- Lies between a forearm band and bare skin, and keeps the band from creeping toward the hand.
- Pull along the arm: 6 N when the wearer makes a fist.
- Forearm section: two half rounds of 28 mm radius with centres 10 mm apart, 196 mm of girth. Other wearers measure 185 to 210 mm.
- The band outside it is 20 mm wide, is sewn to this part, and opens on the underside of the arm.
- Skin pressure should stay near 25 mmHg or less for an hour's wear.
- 20 needed a year.

This is a friction part, so I want grip and area. Bare foam, 2 mm thick, grips skin better than woven tape and spreads the band's pressure. It takes the band's full 20 mm width and is about 177 mm long when flat. Wrapped, its skin side is 172 mm long, which makes 3440 mm². At a friction of 0.55, 6 N needs 11 N of squeeze, or 3.2 kPa, about 24 mmHg. At 0.5 it is already 26, just past the 25, so there is little margin.

The strip doesn't close. It leaves about 24 mm of skin free at the band's opening, so on an arm 11 mm smaller in girth the ends still don't meet and bunch up. It is laser-cut flat, with 1 mm corners, and wrapped to the arm's shape.

The part in build123d (millimetres):

```python
"""Wrist pad."""

import math
from build123d import *

ARM_R, ARM_FLAT = 28, 5  # under the band the forearm is two half rounds, this far to each side
STRIP_CORNER = 1
BAND_W = 20
PAD_W, PAD_T, PAD_END = BAND_W, 2, 4  # bare foam rubber, whose grip on the skin takes the 6 N of a fist at under 25 mmHg
PAD_SPAN = (-80, 235)


def polar(centre, r, angle):
    return Vector(centre) + Vector(r, 0).rotate(Axis.Z, angle)


def wrap(rolls, start, end):
    """A strip drawn taut, counter-clockwise, round rolls (centre, radius): its bends as (centre, radius, from, to)."""
    angles = [start]
    for (a, ra), (b, rb) in zip(rolls, rolls[1:]):
        step = Vector(b) - Vector(a)
        normal = math.degrees(math.atan2(step.Y, step.X) - math.acos((ra - rb) / step.length))
        angles.append(angles[-1] + (normal - angles[-1]) % 360)
    angles.append(angles[-1] + (end - angles[-1]) % 360)
    return [(Vector(c), r, a, b) for (c, r), a, b in zip(rolls, angles, angles[1:])]


def strip_section(bends, t, ends):
    """The section of a wrapped strip of thickness t, with a flat of length ends at either end."""
    with BuildSketch(Plane.YZ) as sketch:
        with BuildLine():
            tips = []
            for out in (0, t):
                c, r, a, _ = bends[0]
                at = polar(polar(c, r + out, a), ends, a - 90)
                first = at
                for c, r, a, b in bends:
                    Line(at, polar(c, r + out, a))
                    at = ThreePointArc(*(polar(c, r + out, angle) for angle in (a, (a + b) / 2, b))) @ 1
                tips.append((first, Line(at, polar(at, ends, b + 90)) @ 1))
            for inner, outer in zip(*tips):
                Line(inner, outer)
        make_face()
    return sketch.sketch


def pad_bends():
    near, far = (-ARM_FLAT, 0), (ARM_FLAT, 0)
    return wrap([(far, ARM_R), (near, ARM_R)], *PAD_SPAN)


bends = pad_bends()
t = PAD_T
width = PAD_W
ends = PAD_END
corner = STRIP_CORNER

with BuildPart() as part:
    extrude(strip_section(bends, t, ends).moved(Pos(-width / 2, 0, 0)), amount=width, dir=(1, 0, 0))
    fillet(part.edges().filter_by(GeomType.LINE).filter_by(lambda edge: abs(edge.length - t) < 1e-6), corner)

result = part.part
```
